This shaft winds the two chains that lift a grill's cooking grate, and 150 are needed a year. Measured from the middle of the grill, it runs in bushes from 533.5 to 571.5 mm on both sides; two drums are fixed to it at 428 to 431 mm, and their chains pull down between 457 and 491 mm. On the right a brake hub covers it from 572.5 mm, with a bore 22 mm deep and a 6 mm cross pin at 578.5 mm. All bores follow the shaft's diameter. The worst load is 60 kg on chains at 52.5 mm radius, shared equally by the drums, and the grate must stay level. It works outdoors, above a fire.

Levelness asks for stiffness, because the left drum's torque travels the whole way to the brake on the right. I use 20 mm bright bar in stainless 304, sawn and cross-drilled.

- **Twist:** 15.4 N m over 858 mm turns it 0.011 rad, so the left chain lags by 0.6 mm.
- **Bending:** 294 N x 122 mm / 785 mm³ = 46 MPa, at the outer face of a drum's fixing.
- **Pin hole:** the full 30.9 N m crosses the drilled section. With a torsion modulus of about 1,170 mm³ that is 26 MPa.

The bar is 1,165 mm long. It ends flush with the left bush, and 1 mm short of the bottom of the hub's bore, so that the hub seats on its pin and not on the shaft's end. There are no shoulders or keyways; one diameter lets posts and bushes slide on from the ends.

The model, in CadQuery:

```python
"""Shaft."""

import cadquery as cq

POST_X = 554
POST_D = 35
SHAFT_D = 20
HUB_X = POST_X + POST_D / 2 + 1
HUB_BOSS = 12
HUB_DEPTH = 22
PIN_D = 6
SHAFT_X0, SHAFT_X1, PIN_X = -POST_X - POST_D / 2, HUB_X + HUB_DEPTH - 1, HUB_X + HUB_BOSS / 2

shaft = (
    cq.Workplane("YZ")
    .workplane(offset=SHAFT_X0)
    .circle(SHAFT_D / 2)
    .extrude(SHAFT_X1 - SHAFT_X0)
)
pin_hole = (
    cq.Workplane("XZ", origin=(PIN_X, 0, 0))
    .circle(PIN_D / 2)
    .extrude(SHAFT_D, both=True)
)

result = shaft.cut(pin_hole)
```
